Between palm and thumb of a prosthetic hand, this part lets the other hand swing the thumb through 90° in 30° steps, starting to slip at about 1 N m. Along the swing axis from the palm's bearing face, the bed ahead is 19.8 mm across and 22.8 mm long; behind the face are a 9.4 mm hole, 4.4 mm deep, a 130° recess of 6.7 mm radius to end the swing, and an M4 screw that pulls with 110 N through springs, rising to 190 N over 0.6 mm of lift, and the face itself can be shaped to match. The thumb's 8.6 mm tongue turns on a 3 mm pin, 13.3 mm along and 17.1 mm out, while its 1 mm tendon comes in from the side, crosses that hinge twice, 2.4 mm either side of the middle, and ends here on a 2.5 × 10 mm pin without being pulled by the swing; 200 a year, in sweat.

The tendon must not feel the swing, so it has to cross the swing's own axis. I lead it in through a fan-shaped slot of 106°, wide enough for the 90° of travel, to a point on the axis 9.7 mm from the face. From there one channel goes up to the hinge, and a second brings the tendon back to its tie pin. Such crossing channels call for PA12 powder printing.

The barrel is 19 mm across and 18 mm long. Twelve face teeth on its back, 0.6 mm high, give the 30° steps. Their flanks rise at about 31°; with a friction of 0.3, 110 N at 8.3 mm radius lets them start to slip at 110 × 0.0083 × 1.1 = 1.0 N m. The pull grows to 190 N as the teeth climb out, so clicking right over takes 190 × 0.0083 × 1.1 = 1.7 N m.

A 9 mm pilot centres the part, and a 40° key beside it leaves 90° of the recess for the swing. The fork is 18 mm wide with a 9.4 mm slot. The seats of hinge pin and tie pin are reamed in a jig.

CAD program (FreeCAD, mm):

```python
"""Thumb base."""

import math
import FreeCAD as App
import Part
from FreeCAD import Vector

GRIP_RANGE = (-25, 40)  # degrees of the wearer's elbow, which closes the hand
CORD_RATIO = 1.2  # degrees at a digit's hinge for each degree of the elbow
OPENS, CLOSES = (CORD_RATIO * a for a in GRIP_RANGE)
WALL = 2.5
GAP = 0.4  # between printed faces that move
LEAD_IN = 0.3
FAR = 60  # a cut that runs right through
PIN_SEAT_D = 2.97
INSERT_L = {2.5: 4, 3: 4, 4: 6}
CORD_D = 1
CORD_HOLE_D = 2
COIL_R = 4
COIL_FIRST = 8.5
HEAD_R = 7.8
TONGUE_R = 5.8
TONGUE_W = 8.6
SHOULDER_X = 5.9
FORK_W = TONGUE_W + 2 * GAP
LIP_R = 2.5
TIE_POCKET = (9, 3)
TIE_FLOOR = 2.6
LEAD_FORK = (8.5, 4.7)
LEAD_BED = 5.7
LEAD_RUNS = (-2.4, 2.4)  # crossed twice, for the same stroke as a finger
LEG_SLOT = 1.2
COIL_Z = 0.5 - TONGUE_W / 2
FACET = 3.5
TIE_PIN_SEAT_D = 2.47
TIE_PIN_L = 10
KNUCKLE_PITCH = 21
THUMB_WIDTH, THUMB_INNER, THUMB_CURL = 18, 19, 30
THUMB_RISE = 64
THUMB_ROOT_X = 5
THUMB_TIE = (-14, 7.6)
THUMB_TIE_Z = -2
BARREL_R = 9.5
BARREL_L = 18
FAN_X = (6, 11.5)
FAN_ARC = 106
FAN_ROUND = 4
SWING_PILOT_D, SWING_PILOT_L, SWING_KEY_R, SWING_KEY_ARC = 9, 4, 6.3, 40
TEETH, TOOTH_R, TOOTH_W, TOOTH_H = 12, 7.2, (2.8, 0.8), 0.6  # face teeth index the thumb every 30 degrees, and slip at about 1 N m
ALONG = App.Placement(Vector(0, 0, 0), App.Rotation(Vector(1, 0, 1), 180))  # Z along the link, X up
FLIP = App.Rotation(Vector(1, 0, 0), 180)
THUMB_HINGE = App.Placement(Vector(THUMB_ROOT_X, 0, 0), App.Rotation(Vector(0, 0, 1), THUMB_RISE)) * App.Placement(Vector(THUMB_INNER, 0, 0), FLIP)


def polar(radius, angle):
    return Vector(radius * math.cos(math.radians(angle)), radius * math.sin(math.radians(angle)), 0)


def arc(centre, radius, start, end):
    """The start, middle and end of an arc."""
    return [centre + polar(radius, a) for a in (start, (start + end) / 2, end)]


def outline(*path):
    """The face within a path of corners and arcs, joined by straight lines."""
    pieces = [piece if isinstance(piece, list) else [Vector(*piece)] for piece in path]
    edges = []
    for piece, following in zip(pieces, pieces[1:] + pieces[:1]):
        if len(piece) == 3:
            edges.append(Part.Arc(*piece).toShape())
        edges.append(Part.makeLine(piece[-1], following[0]))
    return Part.Face(Part.Wire(edges))


def prism(sketch, low, high, place=App.Placement()):
    """The sketch extruded along the Z of place."""
    solid = sketch.translated(Vector(0, 0, low)).extrude(Vector(0, 0, high - low))
    return solid.transformed(place.toMatrix())


def turned(profile, place=App.Placement()):
    """The profile of (radius, height) revolved about the Z of place."""
    points = [Vector(r, 0, h) for r, h in profile]
    face = Part.Face(Part.makePolygon(points + points[:1]))
    return face.revolve(Vector(0, 0, 0), Vector(0, 0, 1), 360).transformed(place.toMatrix())


def rod(d, low, high, place=App.Placement()):
    return Part.makeCylinder(d / 2, high - low, Vector(0, 0, low)).transformed(place.toMatrix())


def cut(shape, *tools):
    for tool in tools:
        shape = shape.cut(tool).removeSplitter()
    return shape


def seat(d, depth, place):
    """A hole with a lead-in, down from the origin of place."""
    return turned([(0, -depth), (d / 2, -depth), (d / 2, -LEAD_IN), (d / 2 + LEAD_IN, 0), (d / 2 + LEAD_IN, LEAD_IN), (0, LEAD_IN)], place)


def blind_seat(d, length, place):
    """A pin's seat, up from its floor at the origin of place; past the pin's end a lead-in widens it."""
    return turned([(0, 0), (d / 2, 0), (d / 2, length - 2 * LEAD_IN), (d / 2 + LEAD_IN, length), (d / 2 + LEAD_IN, FAR), (0, FAR)], place)


THUMB_TIE_PIN = THUMB_HINGE * App.Placement(Vector(*THUMB_TIE, THUMB_TIE_Z), App.Rotation())
THROAT_X = THUMB_ROOT_X + (LEAD_FORK[1] - (CORD_HOLE_D - CORD_D) / 2) / math.sin(math.radians(THUMB_RISE))
SWING_KEY = (90 - SWING_KEY_ARC / 2, 90 + SWING_KEY_ARC / 2)


def channel(start, end, run):
    """A tendon's square way between two points of its centre line; it bears on the side toward the palm."""
    start, end = Vector(*start), Vector(*end)
    top, bottom = Vector(0, CORD_D / 2, 0), Vector(0, CORD_D / 2 - CORD_HOLE_D, 0)
    return prism(outline(bottom + start, bottom + end, top + end, top + start), run - CORD_HOLE_D / 2, run + CORD_HOLE_D / 2)


def mouths():
    """The slits in which a tendon crosses its hinge, each with a round lip."""
    x, y = LEAD_FORK
    centre = Vector(-x, y + CORD_D / 2 + LIP_R, 0)
    foot = Vector(-x, y + CORD_D / 2 - CORD_HOLE_D, 0)
    slope = math.degrees(math.atan2(foot.y, foot.x))
    slit = outline(
        arc(Vector(0, 0, 0), LEAD_BED, 90, slope),
        foot,
        arc(centre, LIP_R, -90, 0),
        (LIP_R - x, centre.y + HEAD_R / 2, 0),
        (0, centre.y + HEAD_R / 2, 0),
    )
    return [prism(slit, run - CORD_HOLE_D / 2, run + CORD_HOLE_D / 2) for run in LEAD_RUNS]


def tie_cuts(pin, run):
    """The blind seat of a tie pin, and the pocket for the knot, which lies run along the pin and opens toward its Y."""
    length, width = TIE_POCKET
    pocket = Part.makeBox(length, 2 * HEAD_R, width, Vector(TIE_FLOOR - length, -TIE_FLOOR, run - width / 2))
    pocket = pocket.makeFillet(1, [e for e in pocket.Edges if abs(e.Length - 2 * HEAD_R) < 1e-6])
    return [pocket.transformed(pin.toMatrix()), blind_seat(TIE_PIN_SEAT_D, TIE_PIN_L, pin)]


def facets(place, x, width, back, belly):
    """A digit's eight-sided section across the X of place."""
    z = width / 2
    half = [(-back, z - FACET), (FACET - back, z), (belly - FACET, z), (belly, z - FACET)]
    corners = [(y, -z) for y, z in half] + half[::-1]
    points = [place.multVec(Vector(x, y, z)) for y, z in corners]
    return Part.makePolygon(points + points[:1])


def fork_cuts(curl):
    """What a hinge takes out of its inner link. When open, the roof butts against the next link's shoulder; when closed, the bevels meet."""
    opened, bevel = curl + OPENS, 90 + (curl + CLOSES) / 2
    turn = App.Placement(Vector(0, 0, 0), App.Rotation(Vector(0, 0, 1), opened))
    reach = 3 * HEAD_R
    origin = Vector(0, 0, 0)

    relief = outline(
        arc(origin, HEAD_R, opened - math.degrees(math.acos(SHOULDER_X / HEAD_R)), bevel),
        arc(origin, reach, bevel, opened - math.degrees(math.acos(SHOULDER_X / reach))),
    )
    fan = outline(
        origin,
        turn.multVec(Vector(0, -TONGUE_R, 0)),
        turn.multVec(Vector(reach, -TONGUE_R, 0)),
        polar(1.5 * reach, 70),
        polar(reach, bevel),
    )
    slot = prism(fan, -FORK_W / 2, FORK_W / 2).fuse(rod(2 * (TONGUE_R + GAP), -FORK_W / 2, FORK_W / 2)).removeSplitter()
    leg = turn * App.Placement(Vector(0, -COIL_R + 0.3, COIL_Z), App.Rotation()) * ALONG
    return [
        prism(relief, -KNUCKLE_PITCH / 2 - 2, KNUCKLE_PITCH / 2 + 2),
        slot,
        *mouths(),
        rod(LEG_SLOT + 0.1, -COIL_FIRST - GAP, 0, leg),
    ]


def face_teeth(inner, outer):
    """The teeth on the back of the thumb's barrel, between two radii."""
    root, crest = (w / 2 for w in TOOTH_W)
    tooth = prism(outline((0, -root, 0), (0, root, 0), (-TOOTH_H, crest, 0), (-TOOTH_H, -crest, 0)), inner, outer)
    return [tooth.rotated(Vector(0, 0, 0), Vector(1, 0, 0), 360 * k / TEETH) for k in range(TEETH)]


rows = [(-THUMB_INNER, THUMB_WIDTH - 2, HEAD_R - 0.6), (0, THUMB_WIDTH, HEAD_R - 0.1), (HEAD_R + 1, THUMB_WIDTH, HEAD_R - 0.1)]
(lip_x, lip_y), (inward, back), half = LEAD_FORK, LEAD_RUNS, CORD_HOLE_D / 2
flare = Vector(half, 0, 0) + polar(2 * BARREL_R, 90 - FAN_ARC / 2)
trim = FAN_ROUND * math.tan(math.radians(FAN_ARC / 4))
fan = outline(
    (half, -WALL, 0),
    arc(Vector(half + FAN_ROUND, -trim, 0), FAN_ROUND, 180, 180 - FAN_ARC / 2),
    flare,
    (-flare.x, flare.y, 0),
    arc(Vector(-half - FAN_ROUND, -trim, 0), FAN_ROUND, FAN_ARC / 2, 0),
    (-half, -WALL, 0),
)

base = rod(2 * BARREL_R, 0, BARREL_L, ALONG)
base = base.makeFillet(1.5, [e for e in base.Edges if e.CenterOfMass.x > BARREL_L - 0.1])
link = Part.makeLoft([facets(THUMB_HINGE, x, w, high, high) for x, w, high in rows], True, True)
base = base.fuse(link).removeSplitter()
base = base.common(Part.makeBox(FAR, 2 * FAR, 2 * FAR, Vector(0, -FAR, -FAR))).removeSplitter()
hinge_cuts = [*fork_cuts(THUMB_CURL), rod(PIN_SEAT_D, -THUMB_WIDTH, THUMB_WIDTH)]
base = cut(base, *(tool.transformed(THUMB_HINGE.toMatrix()) for tool in hinge_cuts))

# Pilot, stop key, teeth and the screw's insert
pilot = turned([(0, -SWING_PILOT_L), (SWING_PILOT_D / 2 - LEAD_IN, -SWING_PILOT_L), (SWING_PILOT_D / 2, LEAD_IN - SWING_PILOT_L), (SWING_PILOT_D / 2, 0), (0, 0)], ALONG)
key = prism(outline((0, 0, 0), arc(Vector(0, 0, 0), SWING_KEY_R, *SWING_KEY)), LEAD_IN - SWING_PILOT_L, 0, ALONG)
base = base.fuse(pilot).removeSplitter()
base = base.fuse(key).removeSplitter()
base = base.fuse(face_teeth(TOOTH_R, BARREL_R - 0.2)).removeSplitter()
base = cut(base, seat(5, INSERT_L[4] + 2, ALONG * App.Placement(Vector(0, 0, -SWING_PILOT_L), FLIP)))

# The tendon comes in by a fan, goes up one channel, and is tied at the foot of the other
throat = Vector(THROAT_X, 0, 0)
rise = THUMB_HINGE.multVec(Vector(-lip_x, lip_y + CORD_D / 2 - half, inward)) - throat
base = cut(
    base,
    prism(fan, *FAN_X, ALONG),
    rod(CORD_HOLE_D - 0.1, -1, rise.Length + 1, App.Placement(throat, App.Rotation(Vector(0, 0, 1), rise))),
    channel(THUMB_TIE, (-lip_x, lip_y), back).transformed(THUMB_HINGE.toMatrix()),
    *tie_cuts(THUMB_TIE_PIN, back - THUMB_TIE_Z),
)

result = base
Part.show(result)
```
